This part closes a drone's spray head from below and holds the motor that spins its atomising disc at up to 14,000 rpm, together with the liquid's feed pipe. Measured from the head's axis and the lower rim of its housing, which is 58 mm outside and 53 mm inside, the motor (40 mm across) seats 11 mm below the rim, with a 16 mm pilot 4 mm long and three M3 threads on a 27 mm circle at 60, 180 and 300° from the pipe. The upright 6 mm pipe stands 37 mm out and starts to bend inward 8.4 mm below the rim; two 2.9 mm screws come through the housing 6 mm above the rim, at 90° to the pipe, and nothing may hang lower than 17 mm. Chemicals and washing are daily; the need is 8,000 a year.

A cup with a lip solves the joint. The lip is 52.5 mm across and 12 mm high, so it slides into the 53 mm housing with room for moulding scatter, and a shoulder meets the rim flush. The two screws bite into small bosses inside the lip.

The floor is 3 mm thick and lies 14 mm below the rim, clear of the pipe. A 16.2 mm hole centres the motor by its pilot to 0.1 mm, so that the disc sits where the pipe feeds it; how true the disc runs depends on the motor's own shaft. Three 3.4 mm holes take its screws.

The pipe gets an arm 9 mm wide and a 12 mm boss. The boss is 8 mm deep and ends just above the bend, so it holds nearly all of the straight length below the rim. Its 6.1 mm bore leaves a film for glue.

Glass-filled nylon keeps the motor's seat stiff. The part draws straight from the mould. Only the two side pilot holes, 2.3 mm, are drilled afterwards in a jig.

Washing water comes in by the housing's 8 mm cable hole and past the lip, and in a closed cup it would stand up to 23 mm deep around the motor. Two 5 mm holes in the floor let it out. They lie 19.5 mm from the axis at 120 and 240° from the pipe, so that each opens 2 mm wide beside the motor.

The part in build123d (millimetres):

```python
"""Head base. The stem is the head's housing: its top is at z = 0, its lower rim at z = -147, and the pipe stands toward +x."""

import math
from collections import namedtuple
from build123d import *

DRAFT = 1  # mouldings
SKIN = 2.5  # wall of covers and cases
PITCH = {3: 0.5, 4: 0.7, 5: 0.8, 6: 1, 8: 1.25, 10: 1.5}
CLEAR = {3: 3.4, 4: 4.5, 5: 5.5, 6: 6.6}
PILOT = {2.9: 2.3, 3.5: 2.8, 4.2: 3.3}  # for thread-forming screws
STEM = [(19, 0), (20, -2), (21.5, -70), (27, -99), (28, -100), (29, -147)]
HEAD_FLOOR = -161
HEAD_WALL = 3
HEAD_LIP = 12
HEAD_MOTOR_R = 13.5
HEAD_PILOT = 16
HEAD_DRAIN_D = 5
HEAD_DRAIN_R = 19.5  # the drains open 2 mm wide beside the motor
PIPE_D = 6
PIPE_X = 37
Y = Vector(0, 1, 0)
Z = Vector(0, 0, 1)


def tan(degrees):
    return math.tan(math.radians(degrees))


def polar(r, degrees):
    return r * math.cos(math.radians(degrees)), r * math.sin(math.radians(degrees))


def between(a, b, z):
    """The first coordinate of the line from a to b, where the second is z."""
    return a[0] + (b[0] - a[0]) * (z - a[1]) / (b[1] - a[1])


Bore = namedtuple("Bore", "at along d depth kind", defaults=[""])  # kind: "tap" or "ream"


def outline(corners, plane=Plane.XY):
    """A sketch through corners (x, y) or (x, y, radius)."""
    with BuildSketch(plane) as sketch:
        Polygon(*[c[:2] for c in corners], align=None)
        for radius in sorted({c[2] for c in corners if len(c) > 2 and c[2] > 0}):
            fillet([v for v in sketch.vertices() if any(c[2:] == (radius,) and math.dist(c[:2], (v.X, v.Y)) < 0.001 for c in corners)], radius)
    return sketch.sketch


def oblong(w, h, r=0, x=0, y=0):
    return [(x + i * w / 2, y + j * h / 2, r) for i, j in ((-1, -1), (1, -1), (1, 1), (-1, 1))]


def inset(corners, wall):
    """The same outline, one wall further in."""
    flat = [Vector(*c[:2]) for c in corners]
    turn = math.copysign(1, sum(a.cross(b).Z for a, b in zip(flat, flat[1:] + flat[:1])))
    moved = []
    for k, (here, corner) in enumerate(zip(flat, corners)):
        a, b = (here - flat[k - 1]).normalized(), (flat[(k + 1) % len(flat)] - here).normalized()
        there = here + Z.cross(a + b) * (turn * wall / (1 + a.dot(b)))
        radius = corner[2] if len(corner) > 2 else 0
        moved.append((there.X, there.Y, radius and max(radius - wall * turn * math.copysign(1, a.cross(b).Z), 0.5)))
    return moved


def lofted(rows):
    """A solid ruled through rows of (z, corners)."""
    with BuildPart() as body:
        loft([outline(corners, Plane.XY.offset(z)).face() for z, corners in rows], ruled=True)
    return body.part


def slab(corners, z0, z1, draft=0):
    """An outline at z0, drawn up or down to z1; it narrows by the draft on its way."""
    if draft:
        return lofted([(z0, corners), (z1, inset(corners, abs(z1 - z0) * tan(draft)))])
    with BuildPart() as body:
        extrude(outline(corners, Plane.XY.offset(z0)), z1 - z0, Z)
    return body.part


def spun(profile):
    """A profile of (r, z) revolved about z."""
    with BuildPart() as body:
        revolve(outline(profile, Plane.XZ), Axis.Z)
    return body.part


def peg(d, z0, z1, draft=0):
    """A round boss or hole, d across at z0; it narrows by the draft toward z1, or widens if that is negative."""
    return spun([(0, z0), (d / 2, z0), (d / 2 - abs(z1 - z0) * tan(draft), z1), (0, z1)])


def at_each(spots, shape):
    return [Pos(*spot) * shape for spot in spots]


def drilled(bores):
    """What drills, reamers and taps take out, with the drill's point."""
    tools = []
    for at, along, d, depth, kind in bores:
        r, end = ((d - PITCH[d]) / 2, depth + 3 * PITCH[d]) if kind == "tap" else (d / 2, depth)
        steps = [(r, depth), (r, end)] if kind == "tap" else []
        tools.append(Plane(at, z_dir=along) * spun([(0, -1), (d / 2, -1), (d / 2, depth), *steps, (0, end + r * tan(31))]))
    return tools


def cut(*shapes):
    """Takes the shapes out of the part that is being built."""
    add(list(shapes), mode=Mode.SUBTRACT)


STEM_R, STEM_END = STEM[-1]
LIP_SCREW_Z = STEM_END + HEAD_LIP / 2
LIP_SCREW_R = between(STEM[-2], STEM[-1], LIP_SCREW_Z)
BASE_BORES = [Bore((0, s * (LIP_SCREW_R - SKIN), LIP_SCREW_Z), -s * Y, PILOT[2.9], 7) for s in (-1, 1)]
HEAD_MOTOR_SCREWS = [polar(HEAD_MOTOR_R, a) for a in (60, 180, 300)]
HEAD_DRAINS = [polar(HEAD_DRAIN_R, a) for a in (120, 240)]


def head_base_moulding():
    """Closes the stem, and carries the motor and the feed pipe."""
    lip, top = STEM_R - SKIN - 0.25, STEM_END + HEAD_LIP
    with BuildPart() as base:
        add(spun([(HEAD_PILOT / 2 + 0.1, HEAD_FLOOR), (lip - 1, HEAD_FLOOR, 3), (lip, STEM_END - 4), (STEM_R - 0.1, STEM_END - 2.5), (STEM_R, STEM_END), (lip, STEM_END), (lip - 0.3, top),
                  (lip - 3.3, top), (lip - 4, HEAD_FLOOR + HEAD_WALL, 1), (HEAD_PILOT / 2 + 0.1, HEAD_FLOOR + HEAD_WALL)]))
        add(slab(oblong(PIPE_X - lip, 9, 0, (PIPE_X + lip) / 2), STEM_END, STEM_END - HEAD_WALL, DRAFT))
        add([slab(oblong(4.8, 4, 1, 0, s * (lip - 3.6)), HEAD_FLOOR + 2, top - 1, 0.6) for s in (-1, 1)])  # bosses for the stem's screws
        add(Pos(PIPE_X, 0) * peg(PIPE_D + 6, STEM_END, STEM_END - 8, DRAFT))
        cut(Pos(PIPE_X, 0) * peg(PIPE_D + 0.1, STEM_END, STEM_END - 8, -0.5))
        cut(*at_each(HEAD_MOTOR_SCREWS, peg(CLEAR[3], HEAD_FLOOR, HEAD_FLOOR + HEAD_WALL)))
        cut(*at_each(HEAD_DRAINS, peg(HEAD_DRAIN_D, HEAD_FLOOR, HEAD_FLOOR + HEAD_WALL + 1)))  # up through the round at the wall's foot
    return base.part


blank = head_base_moulding()
bores = BASE_BORES

with BuildPart() as piece:
    add(blank)
    cut(*drilled(bores))

result = piece.part
```
